- One sheet of a square two-pole motor stator, about 155 mm long. It carries the field and also gives hold to a name plate's screws.
- Datum: motor axis, angles from +x. Poles at 135° and 315°.
- Rotor: 70 mm across, turning with a 0.7 mm gap.
- Ferrite blocks, 62 mm wide and 6.5 mm thick, lie flat along all four walls. Two rows feed each pole; useful flux is 4.5 mWb per pole.
- Four M5 rods on a 119 mm circle at 45, 125, 225 and 305°.
- Tapping screws ST2.9 × 6.5 enter the face at 180°, 13.5 mm below the axis, through a 0.61 mm plate. Each is centred on the joint between two of these sheets.
- Room: 110 mm square.
- The armature's own field must be kept from crossing the poles.
- Yearly need: 12,000.

Yoke and pole shoes are stamped as one piece from 1.5 mm DC01, so the die fixes the rotor gap. The outline is 108 mm square. Half a pole's flux, 2.25 mWb, runs through each 10 mm yoke wall at about 1.5 T.

Two windows take the magnets in slots of 6.8 mm, which leaves 0.15 mm for adhesive on each side. A 1.6 mm web at the corner holds each shoe; it saturates, so it wastes little flux. A 6 mm wide slot through the middle of each shoe blocks the armature's cross field.

For the name plate, a notch 2.2 mm wide and 7.5 mm deep opens in the side; most of the flux there passes through the neighbouring sheets. Two sheets together make a hole 3 mm long and 2.2 mm high, and the 2.9 mm screw cuts its thread in the upper and lower flanks. Shallow grooves at top and bottom take the weld seams that join the stack.

CAD program (CadQuery, mm):

```python
"""Encoder plate lamination."""

import math
import cadquery as cq

CORNER_R = 12
STATOR = 108
SHEET_T = 1.5
NOTCH_W, NOTCH_DEPTH = 2.2, 7.5  # two notched laminations make a screw's pilot hole
SEAM_W, SEAM_DEPTH = 1.6, 0.4
YOKE_IN, YOKE_STEP, GUSSET, WEB, PUNCH_R = 44, 1, 33, 1.6, 0.8
MAGNET_T = 6.5
BOND = 0.15
MAGNET_END, SHOE_NOSE, SHOE_TIP_ANGLE = 27, 2, 69
SHOE_BACK = YOKE_IN - MAGNET_T - 2 * BOND
BARRIER_W, BARRIER_BRIDGE = 6, 1.5  # a slot in each shoe bars the armature's cross field
ROD_HOLE = 5.3
ROD_CIRCLE = 119
ROD_ANGLES = (45, 125, 225, 305)
BRUSH_ANGLES = (135, 315)
CORE_D = 70
AIR_GAP = 0.7
ENCODER_PLATE_Y = -13.5


def polar(radius, angle):
    return radius * math.cos(math.radians(angle)), radius * math.sin(math.radians(angle))


RODS = [polar(ROD_CIRCLE / 2, a) for a in ROD_ANGLES]


def outline(points):
    """A sheet through (x, y) or (x, y, corner radius) points."""
    body = cq.Workplane("XY").polyline([p[:2] for p in points]).close().extrude(SHEET_T)
    for p in points:
        if len(p) == 3:
            corner = cq.selectors.NearestToPointSelector((p[0], p[1], SHEET_T / 2))
            body = body.edges("|Z").edges(corner).fillet(p[2])
    return body


def stator_outline():
    half = STATOR / 2
    side = [(half, half, CORNER_R), (SEAM_W / 2, half), (0, half - SEAM_DEPTH), (-SEAM_W / 2, half), (-half, half, CORNER_R)]
    return side + [(-x, -y, *r) for x, y, *r in side]


def stator_windows():
    """Each window takes one magnet row of each pole, and the neutral room between them."""
    web, step = WEB / math.sqrt(2), YOKE_IN - YOKE_STEP
    half = [(GUSSET, step, 3), (MAGNET_END + YOKE_STEP, step), (MAGNET_END, YOKE_IN), (web - YOKE_IN, YOKE_IN, PUNCH_R), (web - SHOE_BACK, SHOE_BACK, PUNCH_R),
            (MAGNET_END, SHOE_BACK, PUNCH_R), (MAGNET_END, SHOE_BACK - SHOE_NOSE, PUNCH_R), polar(CORE_D / 2, SHOE_TIP_ANGLE)]
    window = half + [(y, x, *r) for x, y, *r in half[::-1]]
    return window, [(-x, -y, *r) for x, y, *r in window]


def plate_notch(y):
    return [(-STATOR / 2 - 1, y - NOTCH_W / 2), (NOTCH_DEPTH - STATOR / 2, y - NOTCH_W / 2, PUNCH_R), (NOTCH_DEPTH - STATOR / 2, y + NOTCH_W / 2, PUNCH_R), (-STATOR / 2 - 1, y + NOTCH_W / 2)]


ENCODER_NOTCHES = [plate_notch(ENCODER_PLATE_Y)]
BARRIER_FROM, BARRIER_TO = CORE_D / 2 + AIR_GAP + BARRIER_BRIDGE + BARRIER_W / 2, (SHOE_BACK - BARRIER_BRIDGE - BARRIER_W / 2) * math.sqrt(2)

sheet = outline(stator_outline())
for opening in (*stator_windows(), *ENCODER_NOTCHES):
    sheet = sheet.cut(outline(opening))

result = (
    sheet
    .polarArray((BARRIER_FROM + BARRIER_TO) / 2, BRUSH_ANGLES[0], 360, 2)
    .slot2D(BARRIER_TO - BARRIER_FROM + BARRIER_W, BARRIER_W)
    .cutBlind(SHEET_T)
    .pushPoints([(0, 0)])
    .circle(CORE_D / 2 + AIR_GAP)
    .cutBlind(SHEET_T)
    .pushPoints(RODS)
    .circle(ROD_HOLE / 2)
    .cutBlind(SHEET_T)
)
```
